Behind each fold joint at a spraying drone's tail, this part carries a rotor that lifts up to 470 N. Take x outward from the motor's axis. The joint's 50.2 mm sleeve grips from x = -469 to -415. Its two 4 mm rivets lie at x = -443, 35 degrees above and below the horizontal, on one side for left arms and the other for right, and the rotor end is twisted 4 degrees either way to match.

The 50.1 mm bore of the motor mount covers x = -52 to 40, with vertical M5 bolts at x = -32 and -4. The motor controller's wires leave upward at x = -189 through a 20 mm grommet. A 10 mm hose and a 5.4 mm cable leave downward to a spray head under x = -18, past a glued rubber edge strip that takes 1 mm all round their opening; straps cover x = -226 to -210 and -76 to -60. Wet service, 8,000 a year.

One part should serve left and right, so I drill both sets of rivet holes, four in all; the sleeve covers the spare pair. Stock 7075-T6 tube, 50 x 1.5 mm, is sawn to 508 mm.

At the sleeve's mouth the moment is 470 × 0.415 = 195 N m, or 73 MPa. The openings lie further out, where it is smaller. At the 20 mm wire hole 89 N m remains, about 50 MPa on what is left of the section.

Hose and cable leave by a slot underneath, 18 mm wide and 42 mm long, from x = -141 to -99. That lies between the two straps and lets both lines turn gently toward the spray head. The edge strip keeps them off the bare metal and leaves 16 mm of the width, enough for the two side by side: 10 + 5.4 = 15.4 mm.

For the mount's bolts the upper wall has 9 mm holes and the lower one 5.2 mm. The heads drop through and clamp only the lower wall, so tightening can't crush the tube. The slot is milled, the holes are jig drilled, and the tube is anodised.

CAD program (CadQuery, mm):

```python
"""Rear tube."""

import math
import cadquery as cq

HEAD_WAY = 9  # lets an M5 cap screw through one wall of a tube, to clamp the other
CANT = 4
ARM_L = 713
FOLD_S = 198
TUBE_D = 50
TUBE_WALL = 1.5
TONGUE_STOP = 46
RIVET_D = 4
TONGUE_RIVETS = [(72, 35), (72, -35)]
MOUNT_X = (-52, 40)
MOUNT_BOLT_X = (-32, -4)
WIRE_HOLE_X, WIRE_HOLE_D, HOSE_HOLE_X, HOSE_HOLE_D = -189, 20, (-132, -108), 18

HANDS = (1, -1)  # 1: the rotor turns anticlockwise and the arm folds to its left

OUTER_TUBE_START = FOLD_S + TONGUE_STOP - ARM_L
OUTER_TUBE_END = MOUNT_X[1] - 1


def rivet_hole(x, angle):
    """A radial cutter through one wall, at an angle from +y about the tube's axis."""
    a = math.radians(angle)
    plane = cq.Plane(origin=(x, 0, 0), xDir=(1, 0, 0), normal=(0, math.cos(a), math.sin(a)))
    return cq.Workplane(plane).workplane(offset=TUBE_D / 2 - 5).circle((RIVET_D + 0.1) / 2).extrude(6)


def make_front_tube():
    tube = (
        cq.Workplane("YZ", origin=(OUTER_TUBE_START, 0, 0))
        .circle(TUBE_D / 2)
        .circle(TUBE_D / 2 - TUBE_WALL)
        .extrude(OUTER_TUBE_END - OUTER_TUBE_START)
    )
    bolts = [(x, 0) for x in MOUNT_BOLT_X]
    heads = cq.Workplane("XY", origin=(0, 0, TUBE_D / 2 - 5)).pushPoints(bolts).circle(HEAD_WAY / 2).extrude(6)
    shanks = cq.Workplane("XY", origin=(0, 0, -TUBE_D / 2 - 1)).pushPoints(bolts).circle(5.2 / 2).extrude(6)
    wire_hole = cq.Workplane("XY", origin=(WIRE_HOLE_X, 0, TUBE_D / 2 - 8)).circle(WIRE_HOLE_D / 2).extrude(9)
    tube = tube.cut(heads).cut(shanks).cut(wire_hole)

    # the tongue covers the other hand's rivet holes
    for hand in HANDS:
        for x, angle in TONGUE_RIVETS:
            tube = tube.cut(rivet_hole(FOLD_S - ARM_L + x, angle + 90 - 90 * hand - CANT * hand))
    return tube


# the hose and the atomizer's cable leave by a slot underneath
hose_slot = (
    cq.Workplane("XY", origin=(sum(HOSE_HOLE_X) / 2, 0, -TUBE_D / 2 - 1))
    .slot2D(HOSE_HOLE_X[1] - HOSE_HOLE_X[0] + HOSE_HOLE_D, HOSE_HOLE_D)
    .extrude(8)
)

result = make_front_tube().cut(hose_slot)
```
